Joins a steering gearmotor to the gear housing it drives. Datum: the common axis of gearhead and pinion.

- Housing: flat face 80 mm wide, M5 threads at (±35, ±20) mm and a 4 mm dowel hole at 35 mm to one side.
- Pinion bearing: 47 mm outside, standing 2 mm proud of that face. Its outer ring must be centred and held endwise.
- Gearhead: 60 mm across, 40 mm pilot 3 mm long, four M5 threads on a 52 mm circle at 45°. It is screwed on before the pair goes to the housing.
- Room: 31 mm above the axis, 38 mm below.
- Peak load: 44 N m of torque, and 420 N of pinion thrust toward the gearhead.
- Dry, closed bay.
- 800 a year.

Both the bearing and the gearhead must sit on one axis, so their two seats are finished in the same set-up: a 47 mm recess, 2 mm deep, and a 40 mm bore through it. The step between them, 3.5 mm wide, takes the pinion's thrust.

The plate is 6061, 80 × 60 × 10 mm, laser-cut with a small bore and then milled. The thickness follows from the gearhead screws. Their heads partly lie under the bearing, so they are sunk 5 mm. A 2.75 mm button head then ends 0.25 mm below the recess's floor, and 5 mm of metal remains under it.

At peak torque each gearhead screw sees 44 / (4 × 0.026) = 420 N, and each housing screw 44 / (4 × 0.040) = 275 N, which clamping friction carries. A press-fit hole for a 4 mm dowel at 35 mm fixes the plate's angle on the housing.

The model, in OpenSCAD:

```openscad
// Motor plate. Its recess pilots on the pinion's bearing and takes its thrust; the narrower bore through it pilots the gearhead.

$fn = 96;

CLEAR_5 = 5.5;
UPRIGHT_V = [-58, -42];
MOTOR_PILOT_D = 40;
MOTOR_PCD = 52;
PINION_BEARING = [25, 47, 16];
PINION_BEARING_V = -60;
MOTOR_PLATE = [80, 60, 10];
MOTOR_PLATE_SCREW = [35, 20];
MOTOR_SINK = [10, 5];

PLATE_DOWEL = [MOTOR_PLATE_SCREW[0], 0];
PLATE_RECESS = UPRIGHT_V[0] - PINION_BEARING_V;

corner_r = 3;
eps = 0.01;

module four(x, y) {
    for (a = [-1, 1], b = [-1, 1])
        translate([a * x, b * y]) children();
}

module polar(r, angles) {
    for (a = angles)
        translate([r * cos(a), r * sin(a)]) children();
}

module hole(r) {
    translate([0, 0, -eps]) cylinder(r = r, h = MOTOR_PLATE[2] + 2 * eps);
}

module counterbore_hole(r, sink_r, sink_depth) {
    hole(r);
    translate([0, 0, MOTOR_PLATE[2] - sink_depth])
        cylinder(r = sink_r, h = sink_depth + eps);
}

difference() {
    linear_extrude(MOTOR_PLATE[2])
        offset(r = corner_r)
            square([MOTOR_PLATE[0] - 2 * corner_r, MOTOR_PLATE[1] - 2 * corner_r], center = true);

    counterbore_hole(MOTOR_PILOT_D / 2, PINION_BEARING[1] / 2, PLATE_RECESS);
    polar(MOTOR_PCD / 2, [45 : 90 : 315])
        counterbore_hole(CLEAR_5 / 2, MOTOR_SINK[0] / 2, MOTOR_SINK[1]);
    four(MOTOR_PLATE_SCREW[0], MOTOR_PLATE_SCREW[1])
        hole(CLEAR_5 / 2);
    translate(PLATE_DOWEL)
        hole(4 / 2 - 0.01);
}
```
